Form the underside and end walls of an indoor switch box 254 mm wide, 326 long and 178.5 high, with flanged sides and a 2 mm plate behind the front wall. With x from the middle, y from the front and z from the underside, pivots pass through wall and plate at x, z 65, 117 (8 mm), -58, 117 (10), 33, 56 and -17, 160 (6); two opposite 9 mm sleeves swing at 15 mm round the first, one from -15° to 75°; each end holds 10 mm hook rivets at ±76, 17, each pulling 2.1 kN down. The underside passes 22 mm tubes at x, y -39, 60; -13, 100; 13, 60; 39, 126, M5 screws at ±81, 45 and 115, 4 mm rivets at 34, 14 and 27 and ±100, 32, and an interlock foot sweeping x -21 to -6, y 7.5 to 10.5; 3,000 yearly.

The hooks pull on the end walls and press the underside against the duct, so I keep these three faces in one sheet: the load then passes round a bend and not through a weld. The piece is 1.5 mm DC01, laser cut and bent twice with an inside radius of 1.5 mm. A hook rivet bears on 10 × 1.5 mm of wall, 2,100/15 = 140 MPa.

The pivot holes, 8.3, 10.3 and 6.2 mm, are drilled through wall and plate together after welding, because each pin needs both holes in line. The sleeves run in curved slots 9.6 mm wide.

One rounded opening of 104 × 92 mm serves all four tubes and clears them by at least 2 mm. A slot of 15.9 × 5 mm gives the interlock foot its sideways swing, with 0.35 mm to spare at x -21 and 0.55 mm at x -6. A slot of 15.4 mm would leave only 0.05 mm at x -6; the powder coat, some 0.06 to 0.1 mm thick, would close that gap and the foot could bind. The sheet is 250 mm wide, 2 mm short of the box's sides at each edge. Powder coat follows the welding.

The model, in CadQuery:

```python
"""Body."""

from math import cos, degrees, radians, sin
import cadquery as cq

SHEET = 1.5
PIVOT_HOLE = 8.3
TAIL_HOLE = 6.2
WIDTH, LENGTH, HEIGHT = 254, 326, 180
WALL_H = HEIGHT - SHEET
SHUTTER_X = 34
SHUTTER_RIVETS = (14, 27)
HUB = (65, 117)
THROW = 90
STUD_R = 15
STUD_ANGLE = -15
STUD_SLEEVE_D = 9
SWIVEL = (-58, HUB[1])
JOURNAL_D = 10
LEVER_Y = 10.5
BAR_PIVOT = (33, 56)
FOOT_X = (-48, -39)
NOSE_X = -54
LATCH_PIVOT = (-17, 160)
HOOK_X = 76
HOOK_Z = 17
POST_HOLE = 10.4
FINGER_Y = 80
BUS_PITCH, STAGGER, FINGER_KEY = 26, 20, 26  # the tube at x 39 stands out of the pattern, so that the box goes on one way round only
BASE_SCREWS = (81, 35)
BARRIER_RIVETS = [(x, 32) for x in (-100, 100)]


def arc_slot(r, start, sweep, width, pin_d):
    """A curved slot whose ends stop a pin after the given sweep."""
    trim = degrees((width - pin_d) / 2 / r)
    a, b = radians(start + trim), radians(start + sweep - trim)
    m, w = (a + b) / 2, width / 2

    def polar(radius, angle, along=0):
        return (
            radius * cos(angle) - along * sin(angle),
            radius * sin(angle) + along * cos(angle),
        )

    return (
        cq.Workplane("XZ", origin=(HUB[0], 0, HUB[1]))
        .moveTo(*polar(r + w, a))
        .threePointArc(polar(r + w, m), polar(r + w, b))
        .threePointArc(polar(r, b, w), polar(r - w, b))
        .threePointArc(polar(r - w, m), polar(r - w, a))
        .threePointArc(polar(r, a, -w), polar(r + w, a))
        .close()
        .extrude(-SHEET)
    )


def rounded_opening(x, y, length, width, radius):
    return (
        cq.Workplane("XY", origin=(x, y, 0))
        .rect(length, width)
        .extrude(SHEET)
        .edges("|Z")
        .fillet(radius)
    )


PIVOTS = {HUB: PIVOT_HOLE, BAR_PIVOT: TAIL_HOLE, LATCH_PIVOT: TAIL_HOLE, SWIVEL: JOURNAL_D + 0.3}  # drilled through wall and plate after welding

half = WIDTH / 2 - 2

# bent sheet: underside with two end walls
inside = (
    cq.Workplane("XY")
    .box(2 * half, LENGTH - 2 * SHEET, WALL_H, centered=(True, False, False))
    .edges("|X and <Z")
    .fillet(SHEET)
    .translate((0, SHEET, SHEET))
)
body = (
    cq.Workplane("XY")
    .box(2 * half, LENGTH, WALL_H, centered=(True, False, False))
    .edges("|X and <Z")
    .fillet(2 * SHEET)
    .cut(inside)
)

# mechanism holes
for angle in (STUD_ANGLE, STUD_ANGLE + 180):
    body = body.cut(arc_slot(STUD_R, angle, THROW, STUD_SLEEVE_D + 0.6, STUD_SLEEVE_D))
for centre, d in PIVOTS.items():
    body = body.cut(cq.Workplane("XZ").moveTo(*centre).circle(d / 2).extrude(-SHEET))

# post holes through both walls
body = body.cut(
    cq.Workplane("XZ")
    .pushPoints([(-HOOK_X, HOOK_Z), (HOOK_X, HOOK_Z)])
    .circle(POST_HOLE / 2)
    .extrude(-LENGTH)
)

# openings in the underside
body = (
    body.cut(
        rounded_opening(
            0, FINGER_Y + FINGER_KEY / 2,
            3 * BUS_PITCH + 26, 2 * STAGGER + FINGER_KEY + 26, 12,
        )
    )
    .cut(
        cq.Workplane("XY", origin=(0, FINGER_Y, 0))
        .rarray(2 * BASE_SCREWS[0], 2 * BASE_SCREWS[1], 2, 2)
        .circle(3.3)
        .extrude(SHEET)
    )
    .cut(
        rounded_opening(
            BAR_PIVOT[0] + (NOSE_X + FOOT_X[1]) / 2 + 0.1, LEVER_Y - 1,
            FOOT_X[1] - NOSE_X + 0.9, 5, 0.4,  # clears the foot by 0.35 and 0.55 before powder coat
        )
    )
    .cut(
        cq.Workplane("XY")
        .pushPoints([(SHUTTER_X, y) for y in SHUTTER_RIVETS] + BARRIER_RIVETS)
        .circle(2.1)
        .extrude(SHEET)
    )
)

result = body
```
